When a cleaning robot backs into its dock, a filling nozzle presses against this part, which must seal the joint while fresh water runs in. It sits on the flat floor of a recess, 66 mm wide and 48 mm high. The datum is a plastic spout, 15.8 mm across, that stands 3 mm out of that floor, 4 mm above the recess's centre. The nozzle's flat face is 28 mm across and lands within 4 mm sideways and 2 mm in height. The part stays wet and is pressed several times a day, on each of the 4,000 robots built in a year.

The nozzle brings a hard flat face, so the soft side of the joint belongs here. A flat pad of EPDM, which stands water and detergent, is die-cut from 4 mm sheet and bonded to the recess. Sheet of 3 mm would bring it only level with the spout's end, and the nozzle's hard face would stop on the plastic with the rubber not squeezed at all. At 4 mm the pad stands 1 mm proud of the spout, and the nozzle can squeeze it by up to a quarter all round.

The hole is 16 mm, a close fit on the spout that also centres the pad.

The outline follows from the docking error. Sideways the nozzle reaches 14 + 4 = 18 mm from the centre, and in height 14 + 2 = 16 mm. The pad is 44 × 34 mm, so it reaches 22 and 17 mm, and the nozzle's face stays on it. Corners of 7 mm keep it from lifting at a point.

The model, in build123d:

```python
"""Fill mouth."""

import math
from functools import cache
from build123d import *

def shape(*corners):
    """A closed outline through (u, v) or (u, v, radius)."""
    points, runs = [Vector(c[0], c[1]) for c in corners], []
    for k, corner in enumerate(corners):
        p, r = points[k], corner[2] if len(corner) > 2 else 0
        a, b = (points[k - 1] - p).normalized(), (points[(k + 1) % len(points)] - p).normalized()
        half = math.acos(max(-1, min(1, a.dot(b)))) / 2
        runs.append((p + a * (r / math.tan(half)), p + (a + b).normalized() * (r / math.sin(half) - r), p + b * (r / math.tan(half))) if r > 0 else (p,))
    edges = []
    for run, after in zip(runs, runs[1:] + runs[:1]):
        edges += [Edge.make_three_point_arc(*run)] if len(run) == 3 else []
        edges += [Edge.make_line(run[-1], after[0])] if (after[0] - run[-1]).length > 1e-6 else []
    face = Face(Wire(edges))
    return face if face.normal_at().Z > 0 else shape(*corners[::-1])


def rect(u0, u1, v0, v1, r=0):
    return shape((u0, v0, r), (u1, v0, r), (u1, v1, r), (u0, v1, r))


def oblong(w, h, r=0, at=(0, 0), grow=0):
    return rect(at[0] - w / 2 - grow, at[0] + w / 2 + grow, at[1] - h / 2 - grow, at[1] + h / 2 + grow, r and r + grow)


def disc(d, at=(0, 0)):
    return Face(Wire.make_circle(d / 2, Plane((*at, 0))))


PLANES = {"x": Plane.YZ, "y": Plane.XZ, "z": Plane.XY}  # sketches are in (y, z), (x, z) and (x, y)


def prism(face, on, a, b, draft=0):
    """The sketch drawn out from a to b along an axis, or along a plane's normal; it narrows toward b."""
    plane, sign = (PLANES[on], -1 if on == "y" else 1) if isinstance(on, str) else (on, 1)
    start, way = face.moved(plane.offset(a * sign).location), plane.z_dir * ((b - a) * sign)
    start = start if start.normal_at().dot(way) > 0 else -start
    return Solid.extrude_taper(start, way, draft) if draft else Solid.extrude(start, way)


def pad(faces, on, a, b, draft=0, mode=Mode.ADD):
    add([prism(face, on, a, b, draft) for face in (faces if isinstance(faces, list) else [faces])], mode=mode)


def pocket(faces, on, a, b, draft=0):
    pad(faces, on, a, b, draft, Mode.SUBTRACT)


@cache
def make_fill_mouth():
    """The black rubber pad that the dock's nozzle seals on."""
    with BuildPart() as part:
        pad(oblong(44, 34, 7), "z", -1, 3)  # bonded at z = 3, and 1 mm proud of the spout, which ends at z = 0
        pocket(disc(16), "z", -1, 3)
    return part.part


result = make_fill_mouth()
```
